A compression spring on a telescopic strut throws a circuit breaker open. This part is the strut's lower half: it rocks on a fixed post, carries the spring, keeps it straight and guides the sliding rod. All distances run from the post's axis along the strut.

- Post: 9.95 across, with 20.4 between its shoulder and its clip. The strut rocks about 10°.
- Spring: 38 outside, wire 4.5. It starts at 15 and is 100 long when compressed, 137 when extended. Its force averages about 600 N and stays below 1.2 kN.
- Rod: 9.9 across. Its end moves between 23 and 59.7, and carries an M6 cap screw with a 12 mm washer. With the strut off the breaker, that washer must hold the spring compressed.
- The spring's upper seat comes down to 109.

It must last 10,000 operations in dry indoor air. Quantity: 500 a year.

One turned piece can be hinge, spring seat and slide at once. It is free-cutting steel, since almost all the work is turning and boring, and it is zinc-plated.

- **Foot.** Two flats 20 apart fit between the post's shoulder and clip, with a 10 mm cross hole. The keeper bore takes away part of the bearing length, but 1,200 N / (10 x 7.5) is still only 16 MPa.
- **Collar, 39 across and 3 thick.** It seats the spring at 15.
- **Tube, 26.5 across.** It leaves 1.25 all round inside the spring and supports it up to 103, which is 6 short of the upper seat. A 2 mm chamfer leads the coils on.
- **Bore.** The upper 42 mm is 10 across and guides the rod. Below, it widens to 12.5 for the screw and washer. The step lies at 60.5, so in service the washer stops just short of it, and off the breaker it catches there.

The part in build123d (millimetres):

```python
"""Strut guide."""

from math import radians, tan
from build123d import *

ZERO = Vector(0, 0)
PIN_D = 10
OPENING_SPRING = (38, 4.5, 100)
STRUT_FOOT = 15
STRUT_D = 26.5
STRUT_FLATS = 20
STRUT_TUBE = 88
STRUT_KEEP = 60.5
KEEPER_BORE = 12.5
OPENING_GUIDE = (OPENING_SPRING[0], STRUT_D, STRUT_TUBE, STRUT_KEEP, PIN_D)
TOGGLE_SEAT_T = 3


def outline(corners, datum=ZERO):
    """A polygon through (u, v) or (u, v, corner radius), measured from the datum."""
    points = [Vector(c[0], c[1]) - datum for c in corners]
    with BuildSketch() as sketch:
        Polygon(*points, align=None)
        for radius in {c[2] for c in corners if len(c) > 2}:
            rounded = [p for p, c in zip(points, corners) if c[2:] == (radius,)]
            fillet([v for v in sketch.vertices() if any((Vector(v) - p).length < 1e-4 for p in rounded)], radius)
    return sketch.sketch


def half_section(corners, datum=0):
    """The outline (r, z) of a round piece, ready to revolve about z."""
    return Plane.XZ * outline(corners, Vector(0, datum))


def stepped(steps, bore=0, start=0, edge=0.5, mouth=0):
    """Half section of a turned piece from (diameter, length) steps, with chamfers on both ends and both mouths of its bore."""
    corners, z = [], start
    for diameter, length in steps:
        corners += [(diameter / 2, z), (diameter / 2, z + length)]
        z += length
    if edge:
        first, last = corners[0][0], corners[-1][0]
        corners = [(first - edge, start), (first, start + edge), *corners[1:-1], (last, z - edge), (last - edge, z)]
    inside = [(bore / 2, z - mouth), (bore / 2, start + mouth)] if mouth else []
    return half_section([(bore / 2 + mouth, start), *corners, (bore / 2 + mouth, z), *inside])


def flatted(diameter, flats):
    with BuildSketch() as sketch:
        Circle(diameter / 2)
        Rectangle(flats, 2 * diameter, mode=Mode.INTERSECT)
    return sketch.sketch


def mill_to(section, start, length):
    """Takes a shaft down to the given section, from start along z."""
    with BuildSketch(Plane.XY.offset(start)) as scrap:
        Circle(30)
        add(section, mode=Mode.SUBTRACT)
    extrude(scrap.sketch, length, mode=Mode.SUBTRACT)


def facing(origin, normal):
    return Location(Plane(origin=origin, z_dir=normal))


def make_strut_guide(spring, diameter, tube, keep, pin):
    """Rocks on its post, carries the spring and keeps it straight. The rod slides in its bore; the wider part takes the keeper screw."""
    boss, point = STRUT_FOOT - TOGGLE_SEAT_T, KEEPER_BORE / 2 * tan(radians(20))
    with BuildPart() as guide:
        revolve(stepped([(STRUT_D, 2 * boss), (spring + 1, TOGGLE_SEAT_T), (diameter, tube)], PIN_D, -boss, edge=2), Axis.Z)
        revolve(half_section([(0, -boss), (KEEPER_BORE / 2, -boss), (KEEPER_BORE / 2, keep), (0, keep + point)]), Axis.Z, mode=Mode.SUBTRACT)
        mill_to(Rot(0, 0, 90) * flatted(STRUT_D + 1, STRUT_FLATS), -boss, 2 * boss)
        with Locations(facing((0, 0, 0), (0, 1, 0))):
            Hole(pin / 2)
    return guide.part


result = make_strut_guide(*OPENING_GUIDE)
```
